- Soft lining between a wearer's thigh and the cuff of a leg exoskeleton.
- It lies in a stiff U-shaped shell, 182 mm wide inside and 44 mm high. The shell has a 16 mm flat at its crown, 83 mm corner radii and straight legs of 20 mm, whose tips have their corners rounded to 8 mm.
- Two flush screw heads, 9 mm across, lie in the crown 20 mm apart, one above the other. They must not be felt, but must stay reachable for service.
- Thighs up to 150 mm wide, over clothing.
- Light guiding forces of about 50 N.
- Sweat, and a change of wearer between trials.
- 4 a year, plus replacements.

Wearers change and foam soils, so the pad should be cheap and easy to renew. It is a plain strip of firm self-adhesive foam, laser-cut flat and bent into the shell as it is stuck down.

At 6 mm thick it leaves 170 mm for the thigh, enough for a 150 mm leg with clothing. The strip is unbroken, with no holes over the screws. That keeps the heads away from the skin, and peeling the pad off is the way to reach them.

It has the shell's full 44 mm height, which spreads the force. Each end stops 4 mm short of the shell's tip, so that clothing sliding past does not lift the edge. The strip's four corners are rounded to 8 mm like the shell's, since square ones would stand about 1 mm out over them, where clothing can catch. On the adhesive side the strip is about 309 mm long.

The part in CadQuery (millimetres):

```python
"""Thigh pad."""

import cadquery as cq

# takes a thigh 170 across
CUFF_HALF = 94
CUFF_LEG = 20
CUFF_BARE = 4
CUFF_BAND_AT = 0
CUFF_BAND = 44
SHELL_T = 3
SHELL_FLAT = 16
SHELL_R = 8  # corners of the shell's tips, and of the pad's ends
PAD_T = 6


def u_band(half, thickness, leg, flat):
    """A band bent to a U: its crown's outside is at x = 0, its legs point to -x."""
    radius = half - flat / 2
    inner = half - thickness
    tip = -radius - leg
    return (
        cq.Workplane("XY")
        .moveTo(tip, -half)
        .lineTo(-radius, -half)
        .tangentArcPoint((0, -flat / 2), relative=False)
        .lineTo(0, flat / 2)
        .tangentArcPoint((-radius, half), relative=False)
        .lineTo(tip, half)
        .lineTo(tip, inner)
        .lineTo(-radius, inner)
        .tangentArcPoint((-thickness, flat / 2), relative=False)
        .lineTo(-thickness, -flat / 2)
        .tangentArcPoint((-radius, -inner), relative=False)
        .lineTo(tip, -inner)
        .close()
    )


pad = (
    u_band(CUFF_HALF - SHELL_T, PAD_T, CUFF_LEG - CUFF_BARE, SHELL_FLAT)
    .extrude(CUFF_BAND / 2, both=True)
    .translate((-SHELL_T, 0, CUFF_BAND_AT))
)
pad = pad.edges("|Y and <X").fillet(SHELL_R)  # square corners would stand out over the shell's

result = pad
```
